Grippers are changed often on this arm, and they bolt to the hole pattern and Ø63 h8 rim of ISO 9409-1-50-4-M6: four M6 threads and a Ø6 H7 pin hole on Ø50 mm. Behind the flange is a steel hub of Ø56.96 mm, whose front face is the datum; it has a Ø20 mm bore and eight M3 through threads on the same Ø50 mm, which all lead to the gear, and eight M3 screw heads on Ø34 mm stand 3 mm out of it. A fixed ring's face lies 5 mm behind the datum and must not be touched, and the tool face may lie up to 10 mm ahead of it. The wrist drives put up to 54 N m of bending and 23 N m of torque through the joint, in coolant mist; 500 are needed a year.

Frequent tool changes wear threads and rims, so the flange is turned from C45 and blackened. Its M6 threads are 8 mm long in steel.

A socket of Ø57 mm and 4 mm deep centres it on the hub and stops 1 mm short of the fixed ring. The M3 screws and the tool's threads share the Ø50 mm circle, so the eight screws are set 22.5° off the threads and the pin, with their heads sunk 3.3 mm. Tightened to about 1.5 kN each, they hold 8 × 1,500 × 0.15 × 0.025 = 45 N m by friction, against 23.

A pocket of Ø40.5 mm and 3.5 mm deep clears the hub's screw heads. It leaves 4.5 mm behind the tool face, too little for a deep centring recess. Tools centre on the rim instead, and those with a spigot need an adapter. The tool face is flat, because a raised boss of Ø40 × 1.5 mm would keep every plate that is not hollowed for it 1.5 mm off. A notch in the rim marks zero. It is 1 mm deep over the rim's whole height, which leaves a wall of 2 mm to the socket. A depth of 2.5 mm would leave 0.5 mm, and none at the socket's chamfer.

The M6 threads and the pin hole run through to the hub's face, where only 1.25 mm of bare metal parts them from the pocket, and so from the hub's bore and the gear. That alone does not surely keep coolant out, so the hub's face gets a thin film of anaerobic flange sealant when the flange is fitted. What squeezes into the M6 threads and the pin hole is wiped out, or it would lock the tool's screws. Even if the wet film lowers the friction to 0.1, the M3 screws hold 8 × 1,500 × 0.1 × 0.025 = 30 N m, against 23. Coolant can also creep under the heads of the M3 screws and along their threads through the hub, so these screws go in with thread-locking sealant.

The part in build123d (millimetres):

```python
"""Tool flange. z = 0 is the wrist centre and z points to the tool; the datum, the hub's front face, lies at z = 86."""

import math
from collections import namedtuple
from build123d import *

FLANGE_REACH = 94  # wrist centre to the tool face
LEAD = 0.5  # lead-in chamfer
Metric = namedtuple("Metric", "pitch clear head key")
METRIC = {3: Metric(0.5, 3.4, 5.5, 2.5), 4: Metric(0.7, 4.5, 7, 3), 5: Metric(0.8, 5.5, 8.5, 4), 6: Metric(1, 6.6, 10, 5), 8: Metric(1.25, 9, 13, 6), 10: Metric(1.5, 11, 16, 8), 12: Metric(1.75, 13.5, 18, 10)}
Gear = namedtuple("Gear", "size od flange pcd count m body depth out_z length bore shaft out_d out_pcd out_count out_m in_d in_pcd in_m mount mount_m grams")
GEAR_14 = Gear(14, 74, 7, 64, 8, 3, 54, 26, 19, 52.5, 14, 18, 45, 34, 8, 3, 27, 20.5, 3, None, None, (500, 150, 60))
FLANGE_D, FLANGE_BACK, FLANGE_PCD, FLANGE_M, FLANGE_PIN = 63, 82, 50, 6, 6  # holes and rim of ISO 9409-1-50-4-M6; the centre is flat where the standard has a recess, and tools centre on the rim
FLANGE_NOTCH, FLANGE_SINK = (6, 1), 3.3
HUB_D = 57
HUB_END = 86  # the joint on this face gets flange sealant
HIGH = (Align.CENTER, Align.CENTER, Align.MAX)


def sin(a):
    return math.sin(math.radians(a))


def cos(a):
    return math.cos(math.radians(a))


def at_angles(d, angles):
    return [(d / 2 * cos(a), d / 2 * sin(a)) for a in angles]


def on_circle(d, count, start=0):
    return at_angles(d, [start + 360 * k / count for k in range(count)])


def level(z):
    return Plane.XY.offset(z)


def polygon(points):
    with BuildSketch() as outline:
        with BuildLine():
            Polyline(points, close=True)
        make_face()
    return outline.sketch


def turned(profile, at=Plane.XY):
    """The solid that a closed profile of (radius, height) sweeps about the normal of a plane."""
    with BuildPart() as solid:
        revolve(Plane(at.origin, at.x_dir, -at.y_dir) * polygon(profile), Axis(at.origin, at.z_dir))
    return solid.part


Holes = namedtuple("Holes", "at points d depth pitch through reamed", defaults=(0, True, False))


def tapped(at, points, m, depth, through=False, pitch=None):
    return Holes(at, points, m, depth, pitch or METRIC[m].pitch, through)


def tap_drill(holes):
    return round(holes.d - holes.pitch + 0.01, 1)


def cut_holes(*patterns):
    for holes in patterns:
        with Locations(holes.at), Locations(*holes.points):
            Cylinder(holes.d / 2, holes.depth, align=HIGH, mode=Mode.SUBTRACT)
            if holes.pitch and not holes.through:
                Cylinder(tap_drill(holes) / 2, holes.depth + 3 * holes.pitch, align=HIGH, mode=Mode.SUBTRACT)


def broken(profile, size=LEAD, sharp=()):
    """Chamfers each square outer corner of a profile."""
    count, points = len(profile), []
    turn = math.copysign(1, sum(a[0] * b[1] - a[1] * b[0] for a, b in zip(profile, profile[1:] + profile[:1])))
    for k, p in enumerate(profile):
        before, after = Vector(*p) - Vector(*profile[k - 1]), Vector(*profile[(k + 1) % count]) - Vector(*p)
        if p[0] and k not in sharp and turn * before.normalized().cross(after.normalized()).Z > 0.99:
            points += [tuple(Vector(*p) + way.normalized() * size)[:2] for way in (-before, after)]
        else:
            points.append(p)
    return points


FLANGE_SCREWS = on_circle(FLANGE_PCD, 8, 22.5)
FLANGE_ROOM = (GEAR_14.out_pcd + METRIC[3].head) / 2 + 0.5
FLANGE = broken([(0, HUB_END + 3.5), (FLANGE_ROOM, HUB_END + 3.5), (FLANGE_ROOM, HUB_END), (HUB_D / 2, HUB_END), (HUB_D / 2, FLANGE_BACK), (FLANGE_D / 2, FLANGE_BACK), (FLANGE_D / 2, FLANGE_REACH),
                 (0, FLANGE_REACH)])
TOOL_FACE, FLANGE_T = level(FLANGE_REACH), FLANGE_REACH - HUB_END
FLANGE_HOLES = [
    tapped(TOOL_FACE, on_circle(FLANGE_PCD, 4, 45), FLANGE_M, FLANGE_T, True),
    Holes(TOOL_FACE, [(-FLANGE_PCD / 2, 0)], FLANGE_PIN, FLANGE_T, reamed=True),
    Holes(TOOL_FACE, FLANGE_SCREWS, METRIC[3].clear, FLANGE_T),
    Holes(TOOL_FACE, FLANGE_SCREWS, METRIC[3].head + 0.5, FLANGE_SINK, through=False),
]
FLANGE_MARK = Holes(TOOL_FACE, [(-FLANGE_D / 2 - FLANGE_NOTCH[0] / 2 + FLANGE_NOTCH[1], 0)], FLANGE_NOTCH[0], FLANGE_REACH - FLANGE_BACK)

with BuildPart() as flange:
    add(turned(FLANGE))
    cut_holes(*FLANGE_HOLES, FLANGE_MARK)

result = flange.part
```
